In a clamp that a hand lever opens, three identical pins serve as the arm's pivot, the lever's pivot and the lever's stop.

- Two aluminium plates, 3 mm thick and 34.4 mm apart inside, hold each pin in holes reamed to 6.03 mm.
- The arm turns on polymer bushes of 6 mm bore; the steel lever turns directly on its pin.
- The pin must not wander out, and must come out again for service without damage to the plates.
- Its ends may stand out 4 mm at most beyond each plate.
- Worst load: 1,150 N across the middle, spread over the lever's 6 mm, when someone forces the open lever.
- 300 a year, indoors, with no upkeep.

First the bending. The plates' middles are 37.4 mm apart, so the moment is 575 × (18.7 − 1.5) = 9.9 N m. A 6 mm pin has a section modulus of 21.2 mm³, which makes 466 MPa. Soft stainless bar would stay bent, so I choose 420 stainless, hardened to 48 HRC. The hard, ground surface also suits the bushes and the lever's bare bore.

A groove near each end takes a 5 mm retaining clip, 0.7 mm thick. The grooves are 5 mm across at the floor and 0.8 mm wide, and their inner edges are 41 mm apart. The plates measure 40.4 mm over their outsides, so the clips go on without force. They weaken only the ends, where there is hardly any bending.

The pin is 45.4 mm long and stands out 2.5 mm at each side. It is the same both ways round. Each half is turned in a collet, and then the pin is hardened and ground centreless.

The model, in FreeCAD:

```python
"""Pivot pin. With a groove for a DIN 6799 clip at each end."""

import FreeCAD as App
import Part
from FreeCAD import Vector

PIN_D, CLIP_T, CLIP_GROOVE, CLIP_SUNK, PIN_END = 6, 0.7, 0.8, 1, 1.5
CARRIER_Y = 17.2
CARRIER_T = 3
CARRIER_OUT = CARRIER_Y + CARRIER_T


def section(profile):
    """Half the section of a round piece: points (r, z)."""
    points = [Vector(r, 0, z) for r, z in profile]
    return Part.Face(Part.makePolygon(points + points[:1]))


def turned(profile):
    return section(profile).revolve(Vector(0, 0, 0), Vector(0, 0, 1), 360)


PIN_GRIP = CARRIER_OUT + 0.3  # where the grooves begin
PIN_HALF = PIN_GRIP + CLIP_T + PIN_END
PIN_CHAMFER = [(PIN_D / 2, PIN_HALF - 0.4), (PIN_D / 2 - 0.4, PIN_HALF)]

r, floor = PIN_D / 2, (PIN_D - CLIP_SUNK) / 2
half = [(r, PIN_GRIP), (floor, PIN_GRIP), (floor, PIN_GRIP + CLIP_GROOVE), (r, PIN_GRIP + CLIP_GROOVE), *PIN_CHAMFER, (0, PIN_HALF)]

result = turned([(r, -z) for r, z in half[::-1]] + half)
Part.show(result)
```
